A drone's tail cone comes off for transport, and this part is the fuselage's half of that joint. The fuselage's 1.2 mm shell ends at station 1405 and the cone's shell begins at 1425; the body there is a rounded section about 132 mm wide and high. The cone's own ring enters from behind up to station 1408, parallel to the axis. Its outside lies 3.85 mm inside the section at station 1425, and it has M4 threads at top, bottom and both sides at station 1416.5. On each side the cone's shell and ring have a notch for a key, 24.7 mm high, centred on the axis and 8.35 mm deep from station 1425. A 16 mm round connector sits on the axis, and air and leads need a way through. At 30 m/s the tail can push with 90 N, 300 mm behind the joint. The need is 40 a year.

The outside has to continue the body's shape while the inside has to let the tail slide straight in. Printed nylon gives both in one piece.

A flush band fills the 20 mm between the shells. Ahead of it a spigot 14 mm long is bonded inside the fuselage shell. The socket's wall is 3.5 mm at its mouth, which leaves 0.35 mm of play round the tail's ring.

The tail's push makes 90 × 0.3 = 27 N m. If only the top and bottom screws held it, each would take about 210 N and press on the wall with 210 / (4 × 3.5) = 15 MPa, well within the nylon's strength. Shallow spot faces seat the four screw heads.

A key on each side, 24 mm high and 8 mm long, reaches into the cone's shell and brings the screw holes nearly into line. It doesn't take twist off the screws: it has 0.35 mm of play in its notch, and they have only 0.25 mm in their 4.5 mm holes, so they bear first. Each 10 N m of twist puts 10 / (4 × 0.064) = 39 N on a screw, against the 210 N above; the keys are a backstop. The 3 mm web at the front holds the connector, and four 34 mm holes let air through.

CAD program (build123d, mm):

```python
"""Fuselage ring. The dark band of the tail joint: a socket with a key on each side.
Y is the station, aft; Z is up, and the body's axis lies at X = 0, Z = 329."""

import functools
import math
from bisect import bisect
from build123d import *

HULL_WALL = 1.2
GLUE = 0.1
HULL = [(85, 46, 272, 364, 2.0, 2.0), (140, 74, 256, 388, 2.3, 2.1), (260, 106, 232, 422, 2.5, 2.5), (400, 122, 217, 445, 2.5, 3.0),
        (570, 127, 214, 455, 2.5, 3.2), (740, 125, 215, 454, 2.5, 3.2), (900, 117, 223, 446, 2.5, 3.0), (1090, 100, 238, 428, 2.4, 2.6),
        (1240, 84, 251, 413, 2.3, 2.4), (1415, 66, 263, 395, 2.2, 2.2), (1600, 49, 282, 378, 2.1, 2.1), (1790, 30, 304, 362, 2.0, 2.0),
        (1835, 19, 312, 346, 2.0, 2.0), (1852, 7, 320, 335, 2.0, 2.0)]
HULL_DRAFT = 0.025  # crown and keel lean from the seam
RING_Y0 = 1405
RING_Y1 = 1425
RING_Z = 329
RING_SPIGOT = 14
RING_WALL = 3.5
RING_WEB = 3
RING_KEY = (8, 24)
TAIL_PLUG_D = 16
HIGH = (Align.CENTER, Align.CENTER, Align.MAX)


def spline(points):
    return Edge.make_spline(points, parameters=list(range(len(points))))


def patch(xs, ys, radius=0):
    """A rectangle between the limits given."""
    with BuildSketch(mode=Mode.PRIVATE) as sketch:
        with Locations((sum(xs) / 2, sum(ys) / 2)):
            size = abs(xs[1] - xs[0]), abs(ys[1] - ys[0])
            RectangleRounded(*size, radius) if radius else Rectangle(*size)
    return sketch.sketch


def between(rows, y):
    """The values of a table at any station, on curves that never overshoot its rows."""
    k = min(max(bisect([r[0] for r in rows], y) - 1, 0), len(rows) - 2)

    def rate(i, j):
        return (rows[i + 1][j] - rows[i][j]) / (rows[i + 1][0] - rows[i][0])

    def slope(i, j):
        if i in (0, len(rows) - 1):
            return 1.3 * rate(min(i, len(rows) - 2), j)
        p, q = rate(i - 1, j), rate(i, j)
        return 2 * p * q / (p + q) if p * q > 0 else 0
    h = rows[k + 1][0] - rows[k][0]
    t = (y - rows[k][0]) / h
    return [(1 + 2 * t) * (1 - t)**2 * rows[k][j] + t * (1 - t)**2 * h * slope(k, j) + t * t * (3 - 2 * t) * rows[k + 1][j] + t * t * (t - 1) * h * slope(k + 1, j) for j in range(1, len(rows[0]))]


@functools.cache
def hull_row(y):
    """Half width, keel, crown and fullness."""
    return between(HULL, y)


def hull_point(y, turn, inset=0.0):
    """A point of the skin; turn runs over the port side from the crown (0) to the keel (180)."""
    def on(y, turn):
        w, z0, z1, above, below = hull_row(y)
        s, c = math.sin(math.radians(turn)), math.cos(math.radians(turn))
        n = above if c > 0 else below
        r = (abs(s)**n + abs(c)**n)**(-1 / n)
        return Vector(w * r * s, y, (z0 + z1) / 2 + ((z1 - z0) / 2 - HULL_DRAFT * w * r * abs(s)) * r * c)
    if not inset:
        return on(y, turn)
    normal = (on(y, turn + 0.01) - on(y, turn - 0.01)).cross(on(y + 0.01, turn) - on(y - 0.01, turn)).normalized()
    return on(y, turn) - Vector(normal.X, 0, normal.Z) * (inset / (1 - normal.Y**2))


def hull_ring(y, inset=0.0):
    """The whole section, both sides."""
    return Wire([spline([hull_point(y, way * 180 * k / 16, inset) for k in range(17)]) for way in (1, -1)])


def facing(point, way):
    return Location(Plane(point, z_dir=way))


def bolt_circle(d):
    return [(x * d / 8**0.5, y * d / 8**0.5) for x in (1, -1) for y in (1, -1)]


def drill(places, d, depth=200, both=True):
    """Holes along Z of each place, in the piece being built; without both, blind toward -Z."""
    with Locations(*places):
        Cylinder(d / 2, depth, align=Align.CENTER if both else HIGH, mode=Mode.SUBTRACT)


RING_SCREW_Y = (RING_Y0 + RING_WEB + RING_Y1) / 2
RING_SCREWS = [facing(p - way * 0.5, way) for p, way in ((hull_point(RING_SCREW_Y, turn), Vector(math.sin(math.radians(turn)), 0, math.cos(math.radians(turn)))) for turn in (0, 90, 180, -90))]


def ring_body(y0, y1, inset):
    return Solid.make_loft([hull_ring(y, inset) for y in (y0, y1)], True)


def ring_prism(y0, y1, inset):
    return Solid.extrude(Pos(0, y0 - RING_Y1, 0) * Face(hull_ring(RING_Y1, inset)), (0, y1 - y0, 0))


def ring_web_holes():
    drill([facing((0, RING_Y0, RING_Z), (0, 1, 0))], TAIL_PLUG_D + 2 * GLUE)
    drill([facing((x, RING_Y0, RING_Z + z), (0, 1, 0)) for x, z in bolt_circle(66)], 34, 30)


def ring_keys(grow):
    side = patch((RING_Y1 - 4, RING_Y1 + RING_KEY[0] + grow), (RING_Z - RING_KEY[1] / 2 - grow, RING_Z + RING_KEY[1] / 2 + grow), 1.6)
    return [Solid.extrude((Plane.YZ.offset(way * (58 - grow)) * side).face(), (way * 12, 0, 0)) for way in (1, -1)]


with BuildPart() as ring:
    add(ring_body(RING_Y0 + GLUE, RING_Y1 - GLUE, 0))
    add(ring_body(RING_Y0 - RING_SPIGOT, RING_Y0 + GLUE, HULL_WALL + GLUE))
    add([key & ring_body(RING_Y1 - 2, RING_Y1 + RING_SPIGOT, -0.3) for key in ring_keys(0)])
    add(ring_prism(RING_Y0 + RING_WEB, RING_Y1 + RING_SPIGOT, RING_WALL), mode=Mode.SUBTRACT)
    add(ring_body(RING_Y0 - RING_SPIGOT - 1, RING_Y0, RING_WALL), mode=Mode.SUBTRACT)
    ring_web_holes()
    drill(RING_SCREWS, 4.5, 16)
    drill([at * Pos(0, 0, 3) for at in RING_SCREWS], 8.2, 3, both=False)

result = ring.part
```
